Design the fixed axle for the wheel that holds up the top run of a robot's track. Distances count outward from the frame's outer face. The frame is a 4 mm plate with a 17 mm hole, and an M16 locknut with its washer takes up 22.6 mm behind it. The body's wall, at 3 to 5 mm, has a 29 mm opening and must not be clamped. Two 6004 bearings (20 mm bore, inner ring 27 mm outside) sit at 36 to 48 and 82 to 94 mm, with a 34 mm spacer tube between their inner rings, and a 25 mm washer under an M10 screw holds them on. From 30 mm outward, screw washers on the turning wheel come within 19.5 mm of the axis. The track presses with about 300 N, 58 mm out. Wet and muddy; 200 a year.

The load is light: 300 N × 58 mm on the 16 mm shank at the frame is 43 MPa, and 300 N × 22 mm at the root of the 20 mm journal only 8 MPa. Bearings and frame hole therefore set the sizes, and C45 hexagon bar, turned and zinc plated, is ample.

A 26 mm collar passes through the wall's opening with 1.5 mm to spare all round and seats on the frame, so the nut clamps steel to steel. The M16 shank is plain where it leaves the seat, with a 0.6 mm fillet, which keeps the thread's notches away from the bending. But on a flat seat face this fillet is 17.2 mm across, 0.2 mm more than the frame's hole, so the collar can ride on the hole's edge and sit askew. The fillet therefore lies at the floor of a recess in the seat face, 19 mm across and 0.8 mm deep, and ends 0.8 - 0.6 = 0.2 mm outside the frame. Even when the shank lies against the hole's side, the hole's edge is at most 8.5 + 0.5 = 9 mm from the axle's axis, inside the recess's 9.5 mm, so the collar bears all round from 19 to 26 mm across.

The bar's own 27 mm hexagon is left standing for 8 mm outside the wall, to hold the axle while the nut is tightened. Beyond it the 26 mm shoulder touches only the bearing's inner ring. The journal ends 0.5 mm short of the outer bearing's face, so that the end screw clamps the rings and not the axle.

The part in FreeCAD (millimetres):

```python
"""Raised axle. z points outward, with z = 0 in the middle of the track; the frame's outer face is at z = -58."""

import math
import FreeCAD as App
import Part
from FreeCAD import Vector

HULL_X = 202  # outside of each wall
HULL_T = 2
FRAME_T, FRAME_GAP = 4, 3  # the gap to each wall takes the scatter of welding and bending
FRAME_X = HULL_X - HULL_T - FRAME_GAP - FRAME_T  # inner face of the side members
TRACK_X = 255
FRAME = FRAME_X - TRACK_X
AXLE_SEAT = FRAME + FRAME_T
WEB_HALF = 22
BOSS_BEARING = 36
LEAD_IN = 0.5
B6004 = (20, 42, 12, 27)
BIG_AXLE = (27, 26, 26, B6004, 10)
AXLE_THREAD = 16
SHANK_FILLET, JOURNAL_FILLET, COLLAR_LENGTH = 0.6, 0.4, 10  # the collar passes through the hull's wall
RECESS_D, RECESS_DEPTH = 19, 0.8  # in the seat face, keeps the shank's fillet off the edge of the frame's hole
HEX_LENGTH = 8
END_PLAY = 0.5
END_DRILL = 24  # depth of the holes for the end screws
RAISED_TAIL = FRAME - 25
RING_FIT = 0.01  # off the journal, which stands still in its bearings (g6)


def turned(*corners):
    """Round piece about the z axis from the (diameter, z) corners of its half section."""
    points = [Vector(d / 2, 0, z) for d, z in corners]
    half = Part.Face(Part.makePolygon(points + points[:1]))
    return half.revolve(Vector(0, 0, 0), Vector(0, 0, 1), 360)


def rims(part, *places):
    """The round edges about the piece's axis at these (diameter, z)."""
    return [e for e in part.Edges if isinstance(e.Curve, Part.Circle)
            and any(abs(2 * e.Curve.Radius - d) + (e.Curve.Center - Vector(0, 0, z)).Length < 1e-3 for d, z in places)]


def drill_point(diameter):
    return diameter / 2 / math.tan(math.radians(70))


def end_hole(thread, end):
    """Corners of the tapped hole in a shaft's end, from its mouth to the axis."""
    return [(thread, end), (thread, end - END_DRILL), (0, end - END_DRILL - drill_point(thread))]


kind = BIG_AXLE
tail = RAISED_TAIL
front = BOSS_BEARING
seat = AXLE_SEAT
collar_length = COLLAR_LENGTH

flats, collar, shoulder, bearing, screw = kind
journal, end = bearing[0] - RING_FIT, front - END_PLAY
part = turned((0, tail), (AXLE_THREAD, tail), (AXLE_THREAD, seat), (shoulder, seat), (shoulder, -WEB_HALF), (journal, -WEB_HALF),
              (journal, end), *end_hole(screw, end))
part = part.makeChamfer(LEAD_IN, rims(part, (journal, end)))
part = part.makeChamfer(1.5, rims(part, (AXLE_THREAD, tail)))
part = part.makeFillet(JOURNAL_FILLET, rims(part, (journal, -WEB_HALF)))

part = part.fuse(Part.makeCylinder(collar / 2, collar_length + HEX_LENGTH, Vector(0, 0, seat))).removeSplitter()
corner = flats / 2 / math.cos(math.radians(30))
hexagon = Part.makePolygon([Vector(corner * math.cos(math.radians(60 * i)), corner * math.sin(math.radians(60 * i)), seat + collar_length)
                            for i in (0, 1, 2, 3, 4, 5, 0)])
part = part.fuse(Part.Face(hexagon).extrude(Vector(0, 0, HEX_LENGTH))).removeSplitter()

floor = seat + RECESS_DEPTH  # cut last, as the collar would fill it
part = part.cut(turned((AXLE_THREAD, seat), (RECESS_D, seat), (RECESS_D, floor), (AXLE_THREAD, floor)))
part = part.makeFillet(SHANK_FILLET, rims(part, (AXLE_THREAD, floor)))

result = part
Part.show(result)
```
